A vehicle's wheel slides on to its axle over a key, and this part keeps it there while letting a technician take it off quickly. Taking the floor of the hub's outer recess as zero, the recess is 92 mm across and 22 deep, the hub's bore is 30 mm with a keyway that reaches 18.3 mm from the axis, and the axle ends 3 mm below the floor with an M6 thread 16 mm deep. Screw recesses in the hub begin 29.5 mm from the axis, the floor's grip on the rollers pulls the wheel outward with up to 200 N, and dry halls with 400 wheels a year are the setting.

One screw is the quickest way off, so the cap is a disc that an M6 screw draws against the hub. It is turned from C45 and blackened.

At 50 mm across it covers the open keyway and bears on the hub from there out to a radius of 25 mm, 4.5 mm short of the hub's screw recesses. A pilot, 29.8 mm across and 2 deep, centres it in the bore. The axle lies 3 mm down, so 1 mm stays free and the screw's force goes into the hub.

The disc is 4 mm thick, 6 with the pilot. That takes the M6 countersink, 3.4 mm deep, and leaves the head flush. A 20 mm screw then holds 13 mm of thread, far more than 200 N asks for.

The model, in CadQuery:

```python
"""Centre cap."""

import cadquery as cq

CLEAR = {3: 3.4, 4: 4.5, 5: 5.5, 6: 6.6, 8: 9.0}
SUNK_HEAD = 2.24  # ISO 10642 head, in diameters
LEAD_IN = 0.5  # chamfer on bores and spigots
HUB_BORE = 30
CAP_D, CAP_T, CAP_PILOT, CAP_PILOT_D = 50, 4, 2, HUB_BORE - 0.2

pilot = CAP_PILOT_D / 2
cap = (
    cq.Workplane("XZ")
    .polyline([
        (0, -CAP_PILOT),
        (pilot - LEAD_IN, -CAP_PILOT),
        (pilot, LEAD_IN - CAP_PILOT),
        (pilot, 0),
        (CAP_D / 2, 0),
        (CAP_D / 2, CAP_T - LEAD_IN),
        (CAP_D / 2 - LEAD_IN, CAP_T),
        (0, CAP_T),
    ])
    .close()
    .revolve(360, (0, 0), (0, 1))
    .faces(">Z")
    .workplane(origin=(0, 0, CAP_T))
    .cskHole(CLEAR[6], 6 * SUNK_HEAD, 90)
)

result = cap
```
